We need the shaft that carries the shifting gears in a three-range gearbox for a tracked carrier.

Measure from the case's split plane. The shaft runs in two ball bearings, 25 × 52 × 15 mm. Their inward faces lie 72 mm to the left and 81 mm to the right, and their outer faces 87 and 96 mm. A fixed input gear, 20 mm long over its hub, sits against the left bearing. A cluster of three gears slides on the rest. It fills 19 to 80 mm on the right, and moves up to 66 mm to the left. All the gears must turn with the shaft, and their bores can be at most 36 mm.

Torque is 141 N m in normal work and 234 N m when the relief valves blow. It reverses. Everything runs in splash oil. 300 a year.

The cluster has to slide under a hand lever and still carry torque anywhere along the shaft. One involute spline over the whole 153 mm between the bearings does both, and drives the input gear too. It has 20 teeth of module 1.5 and a 32 mm tip diameter, within the 36 mm limit.

At the 26.25 mm root, 234 N m gives 16 × 234,000 / (π × 26.25³) = 66 MPa in shear. That leaves room for bending from the gears.

The ends are 25 mm for the bearings, so the spline's ends form their shoulders. A groove 52 mm left of the split takes a circlip that holds the input gear. The cluster's left end comes to 47 mm at full travel, so it stays clear of the clip.

I choose 16MnCr5, turned, hobbed and case-hardened, because the spline's flanks wear with every shift. Only the bearing seats are ground afterwards.

The part in FreeCAD (millimetres):

```python
"""Range shaft."""

import math
import FreeCAD as App
import Part
from FreeCAD import Vector

SIDES = (-1, 1)
ORIGIN = Vector(0, 0, 0)
AXIS = Vector(0, 0, 1)


def polar(centre, radius, angle):
    return centre + Vector(radius * math.cos(math.radians(angle)), radius * math.sin(math.radians(angle)), 0)


PRESSURE_ANGLE = 20
SHAFT_SPLINE = (1.5, 20, 0)


def tip_d(teeth):
    return teeth[0] * (teeth[1] + 2 + 2 * teeth[2])


def root_d(teeth):
    return teeth[0] * (teeth[1] - 2.5 + 2 * teeth[2])


def half_tooth(teeth, radius):
    """Half the angle that an involute tooth spans at this radius."""
    module, count, shift = teeth
    alpha, pitch_r = math.radians(PRESSURE_ANGLE), module * count / 2
    roll = math.acos(min(1, pitch_r * math.cos(alpha) / radius))
    thick = module * (math.pi / 2 + 2 * shift * math.tan(alpha))
    return math.degrees(thick / (2 * pitch_r) + math.tan(alpha) - alpha - math.tan(roll) + roll)


def tooth_gaps(teeth, z, length):
    """What the hob takes from a blank; a tooth stands on +X."""
    module, count, _ = teeth
    root, rim = root_d(teeth) / 2, tip_d(teeth) / 2 + 0.1 * module
    foot = max(root, module * count / 2 * math.cos(math.radians(PRESSURE_ANGLE)))
    radii = [foot + (rim - foot) * t for t in (0, 0.1, 0.3, 0.6, 1)]
    centre = Vector(0, 0, z)
    angles = [half_tooth(teeth, r) for r in radii]
    first = [polar(centre, r, a) for r, a in zip(radii, angles)]
    second = [polar(centre, r, 360 / count - a) for r, a in zip(radii, angles)]
    feet = [polar(centre, root, angles[0]), polar(centre, root, 360 / count - angles[0])]

    flanks = []
    for points in (first, second):
        curve = Part.BSplineCurve()
        curve.interpolate(points)
        flanks.append(curve.toShape())

    pitch = [Part.makeLine(polar(centre, rim, -angles[-1]), first[-1]), flanks[0]]
    if foot > root:
        pitch.append(Part.makeLine(first[0], feet[0]))
    pitch.append(Part.Arc(feet[0], polar(centre, root, 180 / count), feet[1]).toShape())
    if foot > root:
        pitch.append(Part.makeLine(feet[1], second[0]))
    pitch.append(flanks[1])

    outline = Part.Wire([edge.rotated(ORIGIN, AXIS, 360 * k / count) for k in range(count) for edge in pitch])
    toothed = Part.Face(outline).extrude(Vector(0, 0, length))
    return Part.makeCylinder(rim + module, length, centre).cut(toothed)


B6205 = (25, 52, 15)
WALL = 8
CASE_DEEP = 80
FLOOR = CASE_DEEP - WALL
POCKET_AT = {-1: FLOOR, 1: 81}
POCKET_DEEP = {s: POCKET_AT[s] + B6205[2] for s in SIDES}
SPLINE_D = 32
INPUT_GEAR_AT = -FLOOR
INPUT_GEAR_W = 20
CIRCLIPS = {32: (1.5, 30.3, 1.6)}  # DIN 471: thickness, groove diameter, groove width
INPUT_CLIP_AT = INPUT_GEAR_AT + INPUT_GEAR_W

lead = 0.5
journal_r = B6205[0] / 2
spline_r = SPLINE_D / 2
groove_r = CIRCLIPS[32][1] / 2
groove_end = INPUT_CLIP_AT + CIRCLIPS[32][2]

# Turning outline (radius, z); ends and steps that lead in are chamfered, the groove stays sharp
RANGE_SHAFT = [
    (0, -POCKET_DEEP[-1]),
    (journal_r - lead, -POCKET_DEEP[-1]),
    (journal_r, -POCKET_DEEP[-1] + lead),
    (journal_r, -POCKET_AT[-1]),
    (spline_r - lead, -POCKET_AT[-1]),
    (spline_r, -POCKET_AT[-1] + lead),
    (spline_r, INPUT_CLIP_AT),
    (groove_r, INPUT_CLIP_AT),
    (groove_r, groove_end),
    (spline_r, groove_end),
    (spline_r, POCKET_AT[1] - lead),
    (spline_r - lead, POCKET_AT[1]),
    (journal_r, POCKET_AT[1]),
    (journal_r, POCKET_DEEP[1] - lead),
    (journal_r - lead, POCKET_DEEP[1]),
    (0, POCKET_DEEP[1]),
]

points = [Vector(r, 0, z) for r, z in RANGE_SHAFT]
section = Part.Face(Part.makePolygon(points + points[:1]))
section.rotate(ORIGIN, AXIS, 180 / SHAFT_SPLINE[1])  # the seam falls in a tooth gap
shaft = section.revolve(ORIGIN, AXIS, 360)
shaft = shaft.cut(tooth_gaps(SHAFT_SPLINE, -POCKET_AT[-1], sum(POCKET_AT.values())))

result = shaft
Part.show(result)
```
